Inside a robot's upper arm a belt runs well above the elbow's reducer, and must still drive its hollow input shaft. This wheel bridges the gap. The datum is the shaft's end face, positive away from the reducer.

- Shaft: 38 mm outside, 25 mm bore, four M3 threads on a 33 mm circle in its end; 6 mm of it may be gripped.
- Belt: HTD 5M, 9 mm wide, lying from +29 to +38 mm. The driving wheel has 24 teeth, and the ratio is 1.5.
- A fixed guard closes the space above at +41 mm.
- A cable sleeve, 24 mm across, stands in the middle over the whole height.
- The driving wheel holds the belt on the guard's side.
- Peak torque 1 N m; up to 3,000 rpm.
- One in each robot, 100 a year.

With the belt 29 mm beyond the shaft's end, the wheel needs a long neck, and the cable sleeve means that it has to be a tube. I turn it from 6061 bar in one piece, so that teeth and seat stay concentric, and mill the teeth.

The neck is 46 mm outside and 33 mm long. Its foot grips the shaft with a 38 mm bore, 6 mm deep, and a 4 mm web takes four M3 screws. Above the web the bore widens to 40 mm, which lets a key down to the screws and leaves a 3 mm wall. The belt's working pull is only 1 / 0.0286 = 35 N.

The ratio asks for 36 teeth, 56.16 mm across. Their face is 11 mm wide for the 9 mm belt. One rim of 62 mm stands below the belt, and the top is open, so the belt drops on from there. The wheel ends at +39.5 mm, 1.5 mm under the guard.

The part in CadQuery (millimetres):

```python
"""Elbow pulley."""

import math
import cadquery as cq

M3_CLEARANCE = 3.4
EDGE = 0.3
INPUT_D, INPUT_BORE = 38, 25
LARGE_TEETH = 36
ELBOW_BELT_WIDTH = 9
GROOVE_D, GROOVE_DEPTH, TIP_R = 3.2, 2.15, 0.5  # the HTD 5M groove of ISO 13050
RIM = 1.5
NARROW_FACE = 11
LARGE_RIM_D = 62
PULLEY_WEB, PULLEY_POCKET = 4, 40


def ring_of(pitch_d, count, start=0, centre=(0, 0)):
    turns = [math.radians(start + 360 * k / count) for k in range(count)]
    return [(centre[0] + pitch_d / 2 * math.cos(t), centre[1] + pitch_d / 2 * math.sin(t)) for t in turns]


def pulley_d(teeth, pitch=5):
    return round(teeth * pitch / math.pi - {5: 1.14, 3: 0.76}[pitch], 2)


def groove_spots(teeth):
    return ring_of(pulley_d(teeth) - 2 * GROOVE_DEPTH + GROOVE_D, teeth)


def level(z):
    return cq.Workplane("XY", origin=(0, 0, z))


INPUT_SPOTS = ring_of(33, 4)
INPUT_END = 52
ELBOW_SEAT = 42
ELBOW_Y = ELBOW_SEAT - 36
MITRE_Z = 60
CROSS_END = 38
ELBOW_BELT_Z = MITRE_Z + CROSS_END - RIM - 0.5 - ELBOW_BELT_WIDTH
ELBOW_PULLEY_Z = ELBOW_BELT_Z - 0.5 - RIM
ELBOW_PULLEY_SEAT = ELBOW_Y + INPUT_END - ELBOW_PULLEY_Z
NECK = 6 - ELBOW_PULLEY_SEAT
WEB_TOP = ELBOW_PULLEY_SEAT + PULLEY_WEB
TOP = RIM + NARROW_FACE


def toothed_ring(teeth, face):
    """The belt's teeth, standing on the rim."""
    radius = pulley_d(teeth) / 2
    grooves = level(RIM).pushPoints(groove_spots(teeth)).circle(GROOVE_D / 2).extrude(face)
    return (
        level(RIM)
        .circle(radius)
        .extrude(face)
        .cut(grooves)
        .edges("|Z")
        .filter(lambda e: math.hypot(e.Center().x, e.Center().y) > radius - 0.01)
        .fillet(TIP_R)
    )


def is_bore_edge(edge):
    """The web's bore at both ends, and the mouth of the pocket."""
    at_web = abs(edge.radius() - INPUT_BORE / 2) < 0.01
    at_mouth = abs(edge.radius() - PULLEY_POCKET / 2) < 0.01 and edge.Center().z > TOP - 0.01
    return at_web or at_mouth


# z = 0 is the rim's underside; the hub hangs below it, and the input shaft ends at the seat
rim = level(0).circle(LARGE_RIM_D / 2).extrude(RIM).faces("<Z").edges().chamfer(EDGE)
hub = level(-NECK).circle((PULLEY_POCKET + 6) / 2).extrude(NECK)

pulley = (
    rim.union(hub)
    .union(toothed_ring(LARGE_TEETH, NARROW_FACE))
    .cut(level(-NECK).circle(INPUT_D / 2).extrude(NECK + ELBOW_PULLEY_SEAT))
    .cut(level(ELBOW_PULLEY_SEAT).circle(INPUT_BORE / 2).extrude(PULLEY_WEB))
    .cut(level(WEB_TOP).circle(PULLEY_POCKET / 2).extrude(TOP - WEB_TOP))
)
pulley = pulley.faces("<Z").edges().chamfer(EDGE)
pulley = pulley.edges("%CIRCLE").filter(is_bore_edge).chamfer(EDGE)

# screws into the input shaft
screws = level(ELBOW_PULLEY_SEAT).pushPoints(INPUT_SPOTS).circle(M3_CLEARANCE / 2).extrude(PULLEY_WEB)

result = pulley.cut(screws)
```
